Where the robot's neck comes out between its shoulders there is an open gap, and we want a neat cover to close it. Heights are from the floor, y runs to the rear from the robot's middle.

The opening in the torso's two shells is an ellipse, 164 mm wide and 142 mm long, centred at y = 41 mm. Its edge follows the shoulders' curve, which is supplied. Each shell has half of the opening, and both must come off without touching the cover or the head.

The neck is a 103 mm round tube centred at y = 50 mm, and turns 60° each way. Below lies a fixed plate with its top at 1,010 mm and 4 mm holes at (±44, 10) and (±34, 100), reached from underneath. Gears turn between plate and cover, inside those holes. A hand may lean on the cover with 100 N. It is seen from above; 150 a year.

If either shell carried the collar, it would have to come off with that shell, past the neck. So it stands on the fixed plate instead, on four legs of its own, and the shells close round it.

The rim is an ellipse of 162 × 140 mm, 1 mm inside the opening all round, and lies 0.6 mm below the shoulders' skin so that it never stands proud. From there the surface runs to the neck, which it meets at one height all round. The hole is 107 mm across, which leaves the turning neck 2 mm.

The wall is 2.5 mm at the rim. An underside that lies just 2.5 mm further in and 2.5 mm lower than the surface leaves only about 1.4 mm at the sides, where the surface falls to the neck. That is too weak: a palm 80 mm long, pressing there with 100 N midway between rim and hole, 12.5 mm from the rim's wall, bends it to about 48 MPa, all that sintered nylon bears. So the underside lies another 1.5 mm lower, which gives about 2.8 mm at the sides and 12 MPa.

The legs are 8 mm thick, placed outside the gears, with heat-set M3 inserts for screws from below. Even if one leg takes all 100 N, the push alone is only about 2.7 MPa at the insert's hole. A hand on the rim's side, 37 mm outside the nearest leg, also tips the cover. A stiff ring turns that into push and pull: about 90 N on the nearest leg, and some 25 N of pull on each far one. But the ring also twists and bends the near legs, and how much is not worked out: all 3,700 N mm on one leg would be about 79 MPa, more than the nylon bears. So the first cover must be pressed there with 100 N, and no leg may crack or stay bent, before more are made.

A rim that rises and falls, with legs in one piece, suits sintered nylon: no mould is needed. It is painted to match the shells.

CAD program (CadQuery, mm):

```python
"""Collar. A dish from the shoulders' opening to the neck. It stands on the neck plate, so that both torso shells come off round it."""

import math
from functools import cache
from itertools import accumulate
import cadquery as cq

GAP = 0.6
BODY_ROWS = [(214, 228, -228, 228, 0, 0), (242, 223, -223, 223, 0, 0), (262, 208, -208, 208, 0, 0), (281, 193, -193, 193, 0, 0),
             (307, 180, -180, 180, 0, 0), (370, 166, -166, 166, 0, 0), (440, 155, -151, 154, 0.04, 0), (520, 149, -141, 147, 0.17, 0.05),
             (620, 152, -138, 145, 0.32, 0.1), (720, 157, -136, 144, 0.5, 0.12), (810, 165, -129, 143, 0.7, 0.16), (880, 175, -114, 141, 0.8, 0.25),
             (940, 184, -91, 138, 0.78, 0.4), (1000, 186, -60, 135, 0.58, 0.58), (1034, 171, -42, 131, 0.34, 0.66), (1055, 142, -24, 123, 0.18, 0.58),
             (1066, 101, 0, 107, 0.05, 0.4), (1070, 45, 26, 78, 0, 0.1)]
SEAM_Z, PART_LEAN, FLANK_DRAFT = 364, 4, 3  # the shells part in a plane that leans back from the robot's middle at height SEAM_Z
COLLAR_W = 162
COLLAR_L = 140
COLLAR_Y = 41
COLLAR_Z = 1040
COLLAR_DISH_Z = 1056
NECK_D = 103
SHOULDER_Z = 922
NECK_Y = 50
PITCH_Z = 1165
PLATE = 4
NECK_PLATE_Z = 1006
COLLAR_LEG_AT = [(44, 10), (34, 100)]
SIDES = (1, -1)


def sin(angle):
    return math.sin(math.radians(angle))


def cos(angle):
    return math.cos(math.radians(angle))


def both(*points):
    """Points, and their mirror images across the robot's middle."""
    return [(side * x, *rest) for x, *rest in points for side in SIDES]


def meeting(solid, x, y):
    """The height where a vertical line through the shoulders leaves a skin."""
    line = cq.Edge.makeLine(cq.Vector(x, y, SHOULDER_Z), cq.Vector(x, y, PITCH_Z))
    return max(vertex.Center().z for vertex in line.intersect(solid).Vertices())


def smooth(rows, count):
    """Rows at even steps on splines through the given ones."""
    knots = [0, *accumulate(math.hypot(b[0] - a[0], max(abs(v - u) for u, v in zip(a[1:4], b[1:4]))) for a, b in zip(rows, rows[1:]))]
    columns = [cq.Edge.makeSpline([cq.Vector(t, v, 0) for t, v in zip(knots, column)], parameters=knots) for column in zip(*rows)]
    return [[column.positionAt(knots[-1] * k / (count - 1), mode="parameter").y for column in columns] for k in range(count)]


def oval(turn, square):
    """A point of a unit outline between a circle (0) and a rounded square (1)."""
    c, s = cos(turn), sin(turn)
    size = 1 - square + square * (abs(c) ** 5 + abs(s) ** 5) ** 0.2
    return c / size, s / size


def lofted(rings):
    """The solid through open rings of points, each shut by a chord."""
    wires = []
    for ring in rings:
        curve = cq.Edge.makeSpline(ring, parameters=list(range(len(ring))))
        wires.append(cq.Wire.assembleEdges([curve, cq.Edge.makeLine(ring[-1], ring[0])]))
    return cq.Solid.makeLoft(wires)


@cache
def torso(side):
    """The front (-1) or the rear (1) half of the torso; it runs on past the parting."""
    rings, lean = [], sin(PART_LEAN) / cos(PART_LEAN)
    for z, half, front, back, *square in smooth(BODY_ROWS, 46)[2:]:
        mid, square = (z - SEAM_Z) * lean, max(square[side > 0], 0)
        reach = abs((back if side > 0 else front) - mid)
        draft = sin(FLANK_DRAFT) * min(max(z - SEAM_Z, 0) / 150, 1)
        fall = 2 * lean * min(max(z - SHOULDER_Z, 0) / 100, 1) * (side > 0)  # the shoulders fall toward the back
        flat = [(c * (half - draft * reach * s * (1 - s) ** 2), reach * s) for c, s in (oval(9 * k, square) for k in range(21))]
        past = max(flat[1][1], 10)
        flat = [(half + draft * past, -past), *flat, (-half - draft * past, -past)]
        rings.append([cq.Vector(side * x, mid + side * y, z - fall * y) for x, y in flat])
    return lofted(rings)


NECK_DECK = NECK_PLATE_Z + PLATE
COLLAR_LEGS = both(*COLLAR_LEG_AT)

turns = [10 * k + 5 for k in range(36)]
rim = [(COLLAR_W / 2 * cos(a), COLLAR_Y + COLLAR_L / 2 * sin(a)) for a in turns]
heights = {(round(abs(x), 3), round(y, 3)): meeting(torso(1 if y > NECK_Y else -1), x, y) for x, y in rim if x > 0}


def dish(inset, foot):
    outer = [((COLLAR_W / 2 - inset) * cos(a), COLLAR_Y + (COLLAR_L / 2 - inset) * sin(a)) for a in turns]
    rings = [[(x, y, foot) for x, y in outer], [(*point, heights[round(abs(x), 3), round(y, 3)] - inset - GAP) for point, (x, y) in zip(outer, rim)],
             [((NECK_D / 2 - inset) * cos(a), NECK_Y + (NECK_D / 2 - inset) * sin(a), COLLAR_DISH_Z - inset) for a in turns]]
    wires = [cq.Wire.assembleEdges([cq.Edge.makeSpline([cq.Vector(*point) for point in ring], periodic=True, parameters=list(range(len(ring) + 1)))])
             for ring in rings]
    return cq.Workplane(obj=cq.Solid.makeLoft(wires, True))


deck = cq.Workplane("XY", origin=(0, 0, NECK_DECK))
legs = deck.pushPoints(COLLAR_LEGS).circle(4).extrude(PITCH_Z - NECK_DECK).intersect(dish(0.5, NECK_DECK))
inserts = deck.pushPoints(COLLAR_LEGS).circle(4 / 2).extrude(9)  # for heat-set inserts M3
neck = cq.Workplane("XY", origin=(0, NECK_Y, COLLAR_Z)).circle((NECK_D + 4) / 2).extrude(PITCH_Z - COLLAR_Z)

collar = (
    dish(0, COLLAR_Z)
    .cut(dish(2.5, COLLAR_Z - 1).translate((0, 0, -1.5)))  # lowered, as the surface would be thin where it falls to the neck
    .union(legs)
    .cut(inserts)
    .cut(neck)
)

result = collar
```
